- Takes drive from a gear motor's shaft to a rover's wheel. 60 a year.
- Datum: the inner face of the leg, against which the motor sits. The leg is 10 mm thick with a 12 mm hole.
- Shaft: 6 mm, ending 16 mm outside the datum, with a flat 2.5 mm from its axis.
- Two kinds of wheel must fit. Both have a hexagon socket 13 mm across flats whose floor is 38 mm from the datum; one socket opens at 16 mm, the other at 26.
- Each wheel is held by an M4 screw from outside, on the axis.
- Torque: 0.8 N m at most, in both directions.
- The wheel must come off without disturbing the motor.

Both sockets suit standard 12.7 mm hexagon bar, so the bar's own flats carry the torque and only the ends need turning. Aluminium is ample at 0.8 N m.

The shaft is short, and much of it lies inside the leg. An 11 mm round nose therefore reaches into the 12 mm hole, to 2 mm from the datum, and gives 14 mm of grip. The hexagon starts 1.5 mm clear of the leg.

The 6.02 mm bore has a flat floor at 16 mm. Pushed home on the shaft's end, the coupling finds its place without a gauge.

Two M3 set screws sit at 14 mm, between the leg and the nearer wheel. One bears on the flat, the other 120° round. The outer end is tapped M4, 16 mm deep, for the wheel's screw, so a wheel comes off while the coupling stays. A chamfered end leads into the socket.

CAD program (CadQuery, mm):

```python
"""Coupling."""

import cadquery as cq

LEAD_IN = 0.5
OUTPUT_L = 16
COUPLING_AF, COUPLING_NOSE_D, COUPLING_BORE = 12.7, 11, 6.02
COUPLING_START, COUPLING_HEX, COUPLING_END = 2, 11.5, 38
COUPLING_BORE_END = OUTPUT_L  # it bottoms on the shaft's end, with the hexagon 1.5 clear of the leg
COUPLING_THREAD_L, SET_SCREW_Z, SET_SCREW_TURN = 16, 14, 120


def turned(*profile):
    """A round piece from its half section, given as (diameter, z)."""
    return (
        cq.Workplane("XZ")
        .polyline([(d / 2, z) for d, z in profile])
        .close()
        .revolve(360, (0, 0, 0), (0, 1, 0))
    )


coupling = (
    cq.Workplane("XY", origin=(0, 0, COUPLING_HEX))
    .polygon(6, COUPLING_AF, circumscribed=True)
    .extrude(COUPLING_END - COUPLING_HEX)
)
coupling = coupling.intersect(
    turned(
        (0, COUPLING_HEX),
        (COUPLING_AF + 3, COUPLING_HEX),
        (COUPLING_AF + 3, COUPLING_END - 2),
        (COUPLING_AF - 1, COUPLING_END),
        (0, COUPLING_END),
    )
)
coupling = coupling.union(
    cq.Workplane("XY", origin=(0, 0, COUPLING_START))
    .circle(COUPLING_NOSE_D / 2)
    .extrude(COUPLING_HEX - COUPLING_START)
)
coupling = coupling.cut(
    turned(
        (0, COUPLING_START),
        (COUPLING_BORE + 2 * LEAD_IN, COUPLING_START),
        (COUPLING_BORE, COUPLING_START + LEAD_IN),
        (COUPLING_BORE, COUPLING_BORE_END),
        (3.3, COUPLING_BORE_END),
        (3.3, COUPLING_END - COUPLING_THREAD_L),
        (4, COUPLING_END - COUPLING_THREAD_L),
        (4, COUPLING_END),
        (0, COUPLING_END),
    )
)

# two M3 set screws, the first on the shaft's flat
set_screw = cq.Workplane("YZ", origin=(0, 0, SET_SCREW_Z)).circle(3 / 2).extrude(COUPLING_AF)
for turn in (0, SET_SCREW_TURN):
    coupling = coupling.cut(set_screw.rotate((0, 0, 0), (0, 0, 1), turn))

result = coupling
```
